Please design the large output gear that turns a robot's forearm. It fits on the rear end of a hollow shaft, 140 across, with a 1 mm chamfer. Datum is the shaft's end face, z to the rear.

The end face has eight M10 threads on a radius of 57, at 19, 57, 95 and 133° to either side of the point opposite the pinion. An O-ring, 97 outside, lies in it and seals against your part. At z −39 a 140 × 170 shim rests on the shaft's bearing; your part holds both in place.

The pinion has 17 teeth of module 2, 153 mm from the axis, from z −26 to 21. Behind it on the same axis are a hub, 56 across, from z 21, and a wheel, 207 across, from z 31. The case wall is at z −27, with a 190 mm hole round the shaft. A cable tube with a 56 mm press seat enters your part from behind.

Ratio 8:1. Peak torque 1,900 N·m, reversing, in oil. 200 a year.

Eight to one on a 17-tooth pinion means 136 teeth, and module 2 gives the 153 mm centre distance. At peak, 1,900 N·m on a 136 mm radius puts 14 kN on the teeth. I spread it over a 41 mm face, from z −24 to 17, which clears the case wall by 3 mm and the hub by 4.

The gear is a cup. Its 17 mm floor lies on the shaft's end and closes on the O-ring. A 140.04 mm bore centres it, and a hub, 158 mm across, reaches forward to z −39 to hold the shim and bearing. The floor has a 56 mm hole for the cable tube.

Eight 11 mm holes match the shaft. Screws at 48 kN each hold 8 × 48 × 0.12 × 0.057 = 2.6 kN·m by friction.

The blank is turned from 16MnCr5, drilled, hobbed and case hardened, then its bores are ground. The flanks stay unground, so each tooth is cut 0.12 mm thin to leave room for distortion.

If the 140.04 mm bore met the floor in a plain corner, the grinding wheel would leave a radius there, which would keep the floor off the shaft's end if it were larger than the shaft's 1 mm chamfer. So the bore ends in a groove, 4 mm wide and 142 mm across, turned before hardening. The wheel runs out into it and never reaches the corner.

The part in build123d (millimetres):

```python
"""Roll gear. z runs to the rear, with the shaft's end face at z = 205; the pinion stands 29 degrees from +x toward +y."""

import math
from typing import NamedTuple
from build123d import *

class Drilling(NamedTuple):
    at: Location  # its mouth; z points out of the metal
    d: float
    depth: float
    kind: str = "drill"  # drill, tap, ream, sink for a flat floor, or relief for the drill's point
    through: bool = False
    pitch: float = 0  # of a thread that isn't coarse


class Seat(NamedTuple):
    at: Location
    d: float
    depth: float
    inner: float = 0  # the opening in its floor; d if it runs through


class Groove(NamedTuple):
    d: float  # at its floor
    land: float  # the diameter that it is cut into
    z: float
    width: float


class Channel(NamedTuple):  # a milled ring groove
    at: Location
    d: float
    inner: float
    depth: float
    sunk: float = 0  # how far inside a bore it lies; 0 if it is in a face


class Gear(NamedTuple):
    module: float
    teeth: int
    z0: float
    z1: float
    play: float = 0.1  # off each tooth's thickness: room for what the quench moves, as the flanks stay unground


LEAD_IN = 0.6
PLAY = 0.04
CLEAR = {3: 3.4, 4: 4.5, 5: 5.5, 6: 6.6, 8: 9, 10: 11, 12: 13.5, 16: 17.5, 20: 22}  # ISO 273 medium
HEAD = {3: 5.5, 4: 7, 5: 8.5, 6: 10, 8: 13, 10: 16, 12: 18, 16: 24, 20: 30}  # ISO 4762
SHAFT_REAR = 205
MOTOR_4_X = -222
ROLL_PLAY = 0.12  # each mesh of axis 4 has 0.33 of radial room on its fixed centres
GEAR_4, PINION_4B, WHEEL_4, PINION_4 = Gear(2, 136, 181, 222, ROLL_PLAY), Gear(2, 17, 179, 226, ROLL_PLAY), Gear(1.5, 136, 236, 251, ROLL_PLAY), Gear(1.5, 17, -99, -79, ROLL_PLAY)
GEAR_4_BOLT_R = 57
GUARD_4_D = 56
GEAR_4_BOLTS, GEAR_4_BOLT_STEP = 8, 38  # the circle has one wide gap, which stands under the wheel behind the pinion while the screws are driven
GEAR_4_PROFILE = [(GUARD_4_D, GEAR_4.z1, 1), (GUARD_4_D, SHAFT_REAR), (140 + PLAY, SHAFT_REAR), (140 + PLAY, 166, 1), (158, 166, 1), (158, GEAR_4.z0),
                  (276, GEAR_4.z0), (276, GEAR_4.z1)]
GEAR_4_RELIEF = Groove(142, 140, SHAFT_REAR - 4, 4)  # the wheel that grinds the bore runs out into it, so the floor lies flat on the shaft's end
X_OF = {"+X": (0, 1, 0), "-X": (0, -1, 0), "+Y": (-1, 0, 0), "-Y": (1, 0, 0), "+Z": (1, 0, 0), "-Z": (1, 0, 0)}


def toward(way, x=0, y=0, z=0):
    """A place whose z points that way; on an upright face its y points up."""
    normal = [int(way[0] + "1") * (way[1] == axis) for axis in "XYZ"]
    return Plane((x, y, z), X_OF[way], normal).location


def up(z):
    return Pos(0, 0, z)


def around(at, radius, angles):
    return [at * Rot(0, 0, angle) * Pos(radius, 0, 0) for angle in angles]


def lifted(places, z):
    return [place * up(z) for place in places]


def centres(a, b):
    return a.module * (a.teeth + b.teeth) / 2


def outline(points, plane=Plane.XY):
    """A face through corners (x, y) or (x, y, radius)."""
    marks = [Vector(p[0], p[1]) for p in points]
    turns = []
    for k, point in enumerate(points):
        here, radius = marks[k], point[2] if len(point) > 2 else 0
        a, b = (marks[k - 1] - here).normalized(), (marks[(k + 1) % len(marks)] - here).normalized()
        half = math.radians(a.get_angle(b)) / 2
        reach = radius / math.tan(half)
        turns.append((here + a * reach, here + (a + b).normalized() * (radius / math.sin(half) - radius), here + b * reach) if radius else (here,))
    return joined(turns, plane)


def joined(turns, plane):
    edges = []
    for turn, following in zip(turns, turns[1:] + turns[:1]):
        if len(turn) == 3:
            edges.append(Edge.make_three_point_arc(*turn))
        if (following[0] - turn[-1]).length > 1e-6:
            edges.append(Edge.make_line(turn[-1], following[0]))
    return plane.location * Face(Wire(edges))


def oblong(width, height, radius=0, x=0, y=0):
    return [(x + a * width / 2, y + b * height / 2, radius) for a, b in ((-1, -1), (1, -1), (1, 1), (-1, 1))]


def chamfered(profile):
    """The corners (diameter, z) of a turned profile; a third number breaks that corner."""
    out = []
    for k, (d, z, *edge) in enumerate(profile):
        for other in (profile[k - 1], profile[(k + 1) % len(profile)]) if edge else ():
            step = Vector((other[0] - d) / 2, other[1] - z).normalized() * edge[0]
            out.append((round(d + 2 * step.X, 4), round(z + step.Y, 4)))
        if not edge:
            out.append((d, z))
    return out


def half_section(profile):
    return outline([(d / 2, z) for d, z in chamfered(profile)], Plane.XZ)


def ring_profile(bore, d, z0, z1, edge=0):
    return [(x, z, edge) if edge and x else (x, z) for x, z in ((bore, z0), (d, z0), (d, z1), (bore, z1))]


def round_body(profile, at=Location()):
    return at * Solid.revolve(half_section(profile), 360, Axis.Z)


def rod(d, z0, z1, at=Location()):
    return at * Solid.make_cylinder(d / 2, z1 - z0, Plane.XY.offset(z0))


def prism(points, z0, z1, at=Location()):
    return at * Solid.extrude(outline(points, Plane.XY.offset(z0)), (0, 0, z1 - z0))


def cut(*tools):
    add(list(tools), mode=Mode.SUBTRACT)


def drilled(places, d, depth, kind="drill", through=True):
    return [Drilling(at, d, depth, kind, through) for at in places]


def bolted(places, d, grip, sink=0):
    """Clearance holes under the screw heads at these places; sink: how deep a head lies in its counterbore."""
    return drilled(lifted(places, sink), HEAD[d] + (1 if d < 10 else 2), sink, "sink", False) * bool(sink) + drilled(places, CLEAR[d], grip)


def machine(features):
    """Cuts seats, grooves and holes into the piece in hand."""
    for f in features:
        if isinstance(f, Seat):
            cut(round_body([(0, -f.depth), (f.d, -f.depth), (f.d, -LEAD_IN), (f.d + 2 * LEAD_IN, 0), (0, 0)], f.at))
        elif isinstance(f, Drilling) and f.kind == "relief":
            cut(round_body([(0, -f.depth - 0.3 * f.d), (f.d, -f.depth), (f.d, 0), (0, 0)], f.at))
        elif isinstance(f, Channel):
            cut(round_body(ring_profile(f.inner, f.d, -f.sunk - f.depth, -f.sunk), f.at))
        elif isinstance(f, Groove):
            cut(round_body(ring_profile(*sorted((f.d, f.land)), f.z, f.z + f.width)))
    for kind in ("sink", "drill", "tap", "ream"):
        if holes := [rod(f.d, -f.depth - f.through / 2, 0, f.at) for f in features if isinstance(f, Drilling) and f.kind == kind]:
            cut(*holes)


def toothed(gear):
    """The face of a spur gear, 20 degree involute, with a tooth on +x."""
    pitch_r, angle = gear.module * gear.teeth / 2, math.radians(20)
    base_r, root_r, tip_r = pitch_r * math.cos(angle), pitch_r - 1.25 * gear.module, pitch_r + gear.module
    start = max(base_r, root_r)

    def flank(radius, tooth, sign):
        roll = math.acos(min(base_r / radius, 1))
        half = (math.pi / 2 - gear.play / gear.module) / gear.teeth + math.tan(angle) - angle - math.tan(roll) + roll
        t = math.tau * tooth / gear.teeth + sign * half
        return Vector(radius * math.cos(t), radius * math.sin(t))

    turns = []
    for tooth in range(gear.teeth):
        for sign in (-1, 1):
            curve = [[flank(r, tooth, sign) for r in (start, (start + tip_r) / 2, tip_r)][::-sign]]
            turns += ([[flank(root_r, tooth, sign)]] * (start > root_r) + curve)[::-sign]
    return joined(turns, Plane.XY.offset(gear.z0))


def hob(gear):
    """Cuts the teeth into the blank in hand."""
    rim = rod(gear.module * (gear.teeth + 4), gear.z0, gear.z1)
    cut(rim - Solid.extrude(toothed(gear), (0, 0, gear.z1 - gear.z0)))


def key_place(key):
    """The floor of a key's seat, on the +x side of its shaft."""
    return toward("+X", key.shaft / 2 - key.width / 2, 0, key.z)


def key_body(key, at=Location()):
    return prism(oblong(key.width, key.length, key.width / 2), 0, key.height, at)


LAY_R, MOTOR_4_R = centres(GEAR_4, PINION_4B), -MOTOR_4_X
LAY_ANGLE = math.degrees(math.acos((LAY_R ** 2 + MOTOR_4_R ** 2 - centres(WHEEL_4, PINION_4) ** 2) / (2 * LAY_R * MOTOR_4_R)))
GEAR_4_BOLT_ANGLES = [round(LAY_ANGLE) + 180 + (k - (GEAR_4_BOLTS - 1) / 2) * GEAR_4_BOLT_STEP for k in range(GEAR_4_BOLTS)]
GEAR_4_SCREWS = around(up(GEAR_4.z1), GEAR_4_BOLT_R, GEAR_4_BOLT_ANGLES)
GEAR_4_HOLES = bolted(GEAR_4_SCREWS, 10, GEAR_4.z1 - SHAFT_REAR)
profile = GEAR_4_PROFILE
features = [GEAR_4_RELIEF, *GEAR_4_HOLES]
gear = GEAR_4
key = None

with BuildPart() as piece:
    revolve(half_section(profile), Axis.Z)
    machine(features)
    if gear:
        hob(gear)
    if key:
        cut(key_body(key, key_place(key)))

result = piece.part
```
